Two gripper jaws must open and close by equal amounts. Each has a toothed rod, and a gear between the rods ties them together.
- Rod teeth: module 1, 20 degrees, about 7 mm wide at the pitch line. The two pitch lines are 20 mm apart.
- The gear turns on a fixed hardened pin, 6 mm in diameter, back and forth with 32 mm of jaw travel.
- Room in the housing: 23.5 mm in diameter and 10.4 mm long, between a flat floor and a cover.
- If one jaw meets the workpiece first, the other jaw's whole force passes through the teeth: 495 N at 8 bar.
- A grip every 5 s, two shifts. The place is closed and hard to reach for greasing.
- 50 a year.

Pitch lines 20 mm apart and module 1 give 20 teeth, 22 mm over the tips. What remains open is how it turns on its pin, and what it is made of.

Under load both rods push it, back and forth and with little grease, so I choose a drawn-cup needle bearing for a 6 mm pin instead of a plain bore. Its cup is 10 mm outside and is pressed into a straight reamed bore. That leaves 3.75 mm of metal under the tooth roots.

The gear is 10 mm wide, which leaves 0.4 mm of end play in the room and covers the rods' teeth fully. With 495 N on 7.1 mm of tooth width, bending at the root is about 215 MPa. Case-hardening steel 16MnCr5 bears that, and its hard skin resists wear.

It is turned, hobbed and hardened, and the bore is ground afterwards to take out the distortion. Hub and keyway are not needed.

The model, in CadQuery:

```python
"""Jaw pinion."""

import math
import cadquery as cq

LEAD_IN = 0.4
BACKLASH = 0.06
PINION_TEETH, PINION_W = 20, 10
BORE_D = 10


def gear_outline(module, teeth):
    """Involute spur gear of 20 degrees, with a tooth on +x."""
    pitch_r, pressure = module * teeth / 2, math.radians(20)
    base_r, tip_r, root_r = pitch_r * math.cos(pressure), pitch_r + module, pitch_r - 1.25 * module
    mid_r = (base_r + tip_r) / 2

    def polar(r, angle):
        return r * math.cos(angle), r * math.sin(angle)

    def flank(r, way, middle=0):
        roll = math.acos(min(base_r / r, 1))
        half = (math.pi * module / 2 - BACKLASH) / (2 * pitch_r) + math.tan(pressure) - pressure - math.tan(roll) + roll
        return polar(r, middle + way * half)

    outline = cq.Workplane("XY").moveTo(*flank(root_r, -1))
    for k in range(teeth):
        middle = 2 * math.pi * k / teeth
        following = 2 * math.pi * (k + 1) / teeth
        outline = (
            outline.lineTo(*flank(base_r, -1, middle))
            .threePointArc(flank(mid_r, -1, middle), flank(tip_r, -1, middle))
            .threePointArc(polar(tip_r, middle), flank(tip_r, 1, middle))
            .threePointArc(flank(mid_r, 1, middle), flank(base_r, 1, middle))
            .lineTo(*flank(root_r, 1, middle))
            .threePointArc(polar(root_r, (middle + following) / 2), flank(root_r, -1, following))
        )
    return outline.close()


result = (
    gear_outline(1, PINION_TEETH)
    .extrude(PINION_W)
    .faces(">Z")
    .workplane(origin=(0, 0, PINION_W))
    .cskHole(BORE_D, BORE_D + 2 * LEAD_IN, 90)
)
```
